- One side plate of a carriage that slides a glass pane sideways on two bars.
- Datum: the shift cylinder's axis, square to the plate. Forward and up are positive, in mm.
- Two 70 mm bush tubes pass through at 90 above and 90 below.
- The cylinder bears on the inner face. It has a 40 mm gland and M8 threads at (23, −23) and (−23, 23), and pulls off the plate with up to 14.5 kN.
- A fixed back plate stands at −48. A fixed end plate comes within 2.5 mm of the outer face.
- An upright turning axis lies at +162. A 15 mm thick rib swings round it, as does a plate between 115 and 130 up, whose side edge, turned square, lies 88 from the axis.
- Fork plates join at 135 up, and between 167 and 187 down.
- Each bar carries 12.9 kN from the pane, shared by two sides. 150 a year.

Everything meets this plate at right angles, so it is one flat profile in 12 mm S355, laser cut and then welded to bush tubes and forks.

Two 70.4 mm holes locate the tubes, and a 40.4 mm hole passes the gland. The cylinder's pull puts about 7.3 kN on each M8 screw. Their holes are countersunk on the outside, because a raised head would hit the end plate 2.5 mm away.

Moving neighbours set the edges:
- The rear edge ends at −45, 3 mm from the back plate.
- The front edge ends at +152. The rib's half thickness is 7.5 mm, so 2.5 mm remains when it turns square.
- An upper front step, back to +69, clears the swinging plate by 5 mm.

The top edge lies at 135 to carry the upper fork, and the bottom edge at −178 overlaps the side of the lower one. Four slots and two 51 mm holes are cut in the front part.

The part in build123d (millimetres):

```python
"""Ram side, its inner face on z = 0 and its outer one on z = 12.

The origin lies on the shift cylinder's axis; x runs rearward, against the brief's forward, and y up.
The places below are (y, z) in the whole robot, y rearward and z up; SHIFT_AT is the cylinder's axis there.
"""

import functools
import math
from build123d import *

CLEAR = {3: 3.2, 4: 4.5, 5: 5.5, 6: 6.6, 8: 9, 10: 11, 12: 13.5, 16: 17.5}  # ISO 273 holes
SLIP = 0.4  # play of the welded tubes, and of the cylinder's gland, in their laser-cut holes
TURN_Y = -765
BOSS_D = 70
MAST_T = 12
BAR_Y = -603
BAR_Z = (1200, 1380)
SHIFT_AT = (BAR_Y, sum(BAR_Z) / 2)
FORK_Z, CARRIAGE_REAR, CARRIAGE_STEP, CARRIAGE_FRONT, CARRIAGE_LOW = (1123, 1425), -558, -672, TURN_Y + 10, 1112
RAM_GLAND = 40
RAM_SCREWS = [(BAR_Y + dy, SHIFT_AT[1] + dz) for dy, dz in ((-23, -23), (23, 23))]
GAUGES = [(-719, 1226), (-719, 1152)]
GAUGE_D = 50
LOUVRES = (1274, 1298, 1322, 1346)


def piece(make):
    """Builds a piece once, and labels it with its name."""
    @functools.cache
    @functools.wraps(make)
    def made(*name):
        part = make(*name)
        part.label = name[0] if name else make.__name__[5:].replace("_", " ").capitalize()
        return part
    return made


def outline(*corners):
    """A face through the corners (u, v); a third number rounds that corner."""
    spots, ends = [Vector(c[0], c[1]) for c in corners], []
    for k, (corner, b) in enumerate(zip(corners, spots)):
        back, on = (spots[k - 1] - b).normalized(), (spots[(k + 1) % len(spots)] - b).normalized()
        r, half = corner[2] if len(corner) > 2 else 0, math.radians(back.get_angle(on)) / 2
        ends.append([b + back * r / math.tan(half), b + (back + on).normalized() * (r / math.sin(half) - r), b + on * r / math.tan(half)] if r else [b])
    edges = [Edge.make_three_point_arc(*e) for e in ends if len(e) == 3]
    edges += [Edge.make_line(a[-1], b[0]) for a, b in zip(ends, ends[1:] + ends[:1]) if (a[-1] - b[0]).length > 1e-6]
    face = Face(Wire(edges))
    return face if face.normal_at().Z > 0 else -face


def about(datum):
    """A sketch plane in the robot's own sizes that puts the piece's origin on the datum."""
    return Plane(origin=(-datum[0], -datum[1], 0))


def holes(d, spots):
    with Locations(*spots):
        Circle(d / 2, mode=Mode.SUBTRACT)


def window(u0, u1, v0, v1, r):
    add(outline((u0, v0, r), (u1, v0, r), (u1, v1, r), (u0, v1, r)), mode=Mode.SUBTRACT)


def carriage_side():
    front, low, high = CARRIAGE_FRONT, CARRIAGE_LOW, FORK_Z[1]
    add(outline((CARRIAGE_STEP + 10, low), (CARRIAGE_REAR, BAR_Z[0] - 42, 20), (CARRIAGE_REAR, high), (CARRIAGE_STEP, high), (CARRIAGE_STEP, 1368, 10), (front, 1368, 6), (front, low)))
    holes(BOSS_D + SLIP, [(BAR_Y, z) for z in BAR_Z])
    holes(GAUGE_D + 1, GAUGES)
    for z in LOUVRES:
        window(front + 14, BAR_Y - 52, z - 6, z + 6, 5)


@piece
def make_ram_side():
    with BuildPart() as p:
        with BuildSketch(about(SHIFT_AT)):
            carriage_side()
            holes(RAM_GLAND + SLIP, [SHIFT_AT])
        extrude(amount=MAST_T)
        with Locations(*[(y - SHIFT_AT[0], z - SHIFT_AT[1], MAST_T) for y, z in RAM_SCREWS]):
            CounterSinkHole(CLEAR[8] / 2, 9, counter_sink_angle=90)
    return p.part


result = make_ram_side()
```
